Background: in a window cleaning robot a small motor turns each wiping disc through a worm. Design the wheel on the disc's shaft. Heights are from the worm's axis, positive away from the glass.

- Worm: brass, single start, right-handed, normal module 0.8, pressure angle 20 degrees, lead 2.529 mm (6.4 degrees), pitch diameter 7.2 mm. Its axis passes 25.2 mm from the wheel's, at right angles.
- Speeds: worm 3,800 rpm, disc about 70 rpm, both ways.
- Torque at the disc: 0.9 N m in use, 1.9 N m for moments in a stall.
- Shaft: stainless steel, with a knurled 10 mm collar from z = -9 to +2.
- Housing: bore 46.4 mm, floor at z = -6.5, roof at z = +5.5. A bush flange 14 mm across faces the hub at z = +2.4. A standpipe 5.6 mm across, centred 14 mm from the wheel's axis, rises from the floor to z = -2.5.
- Greased for life; quiet running wanted.
- 100,000 wheels a year.

3,800 rpm down to 70 with a single start means 54 teeth. Acetal runs quietly against brass in grease.

The blank is injection-moulded straight onto the shaft's knurled collar, whose knurl isn't drawn, so there is no key or press fit to work loose, and then the teeth are hobbed true to the shaft. They are helical at the worm's 6.4 degrees.

With that lead, 54 teeth have a pitch radius of 21.73 mm, but the centres leave 21.6 mm. A profile shift of -0.168 sinks the teeth to suit, and they are thinned by 0.12 mm for backlash.

The rim is 8 mm wide. A 2.2 mm web joins it to a 15 mm hub, since a solid disc 8 mm thick would sink as it cools, and would strike the standpipe, which the web clears by 1.4 mm. The hub ends at z = +1.6, 0.8 mm short of the bush, and the tips clear the housing by about 0.8 mm.

In use the teeth pass 0.9 / 0.0216 = 42 N; a stall doubles it, so it must stay short.

CAD program (CadQuery, mm):

```python
"""Worm wheel."""

import math
import cadquery as cq

MODULE, TEETH, PRESSURE_ANGLE, BACKLASH = 0.8, 54, 20, 0.12  # the module is the hob's, square to the teeth
WORM_PITCH_D = 7.2
LEAD_ANGLE = math.degrees(math.asin(MODULE / WORM_PITCH_D))
LEAD = math.pi * MODULE / math.cos(math.radians(LEAD_ANGLE))
WHEEL_R, WHEEL_FACE, WHEEL_RIM_R, WHEEL_WEB, WHEEL_HUB_D = MODULE * TEETH / 2, 8, 18.3, 2.2, 15
WHEEL_PITCH_R = TEETH * LEAD / (2 * math.pi)
WHEEL_SHIFT = (WHEEL_R - WHEEL_PITCH_R) / MODULE  # sinks the teeth to WHEEL_R, where the worm's pitch line runs
Z_AXIS = 40
Z_COLLAR_TOP = 42
Z_HUB = (34, Z_COLLAR_TOP - 0.4)
COLLAR_D = 10


def polar(radius, angle):
    return radius * math.cos(math.radians(angle)), radius * math.sin(math.radians(angle))


def wheel_blank(radius):
    """The wheel as moulded, out to radius, with the worm's plane at z = 0."""
    hub, face, web = WHEEL_HUB_D / 2, WHEEL_FACE / 2, WHEEL_WEB / 2
    low, high = (z - Z_AXIS for z in Z_HUB)

    def corner(r, z):
        return lambda e: abs(e.radius() - r) < 0.01 and abs(e.Center().z - z) < 0.01

    return (
        cq.Workplane("XZ")
        .polyline([(COLLAR_D / 2, low), (hub - 0.1, low), (hub, -web), (WHEEL_RIM_R, -web),
                   (WHEEL_RIM_R + 0.1, -face), (radius, -face), (radius, face),
                   (WHEEL_RIM_R + 0.1, face), (WHEEL_RIM_R, web), (hub, web), (hub - 0.1, high), (COLLAR_D / 2, high)])
        .close()
        .revolve(360, (0, 0, 0), (0, 1, 0))
        .edges("%CIRCLE").filter(corner(hub, -web)).fillet(0.8)
        .edges("%CIRCLE").filter(corner(WHEEL_RIM_R, -web)).fillet(0.8)
        .edges("%CIRCLE").filter(corner(WHEEL_RIM_R, web)).fillet(0.8)
        .edges("%CIRCLE").filter(corner(hub, web)).fillet(0.4)
    )


def wheel_teeth():
    """The involute outline, with a tooth on +x."""
    flank = math.atan(math.tan(math.radians(PRESSURE_ANGLE)) / math.cos(math.radians(LEAD_ANGLE)))
    base, thick = WHEEL_PITCH_R * math.cos(flank), LEAD / 2 + 2 * WHEEL_SHIFT * MODULE * math.tan(flank) - BACKLASH
    involute = lambda r: math.tan(math.acos(base / r)) - math.acos(base / r)
    half = lambda r: math.degrees(thick / (2 * WHEEL_PITCH_R) + involute(WHEEL_PITCH_R) - involute(r))
    radii, step = (WHEEL_R - 1.25 * MODULE, WHEEL_R, WHEEL_R + MODULE), 360 / TEETH
    section = cq.Workplane("XY")
    for k in range(TEETH):
        rise, fall = ([polar(r, k * step + way * half(r)) for r in radii] for way in (-1, 1))
        section = section.lineTo(*rise[0]) if k else section.moveTo(*rise[0])
        section = section.threePointArc(rise[1], rise[2]).lineTo(*fall[2]).threePointArc(fall[1], fall[0])
    return section.close().val()


twist = math.degrees(WHEEL_FACE * math.tan(math.radians(LEAD_ANGLE)) / WHEEL_PITCH_R)
teeth = wheel_teeth()
ends = [teeth.moved(cq.Location((0, 0, way * WHEEL_FACE / 2), (0, 0, 1), way * twist / 2)) for way in (-1, 1)]
inside_r = WHEEL_RIM_R + 0.5
inside = cq.Workplane("XY").cylinder(2 * WHEEL_FACE, inside_r)

result = (
    cq.Workplane(obj=cq.Solid.makeLoft(ends, True))
    .cut(inside)
    .union(wheel_blank(inside_r))
)
```
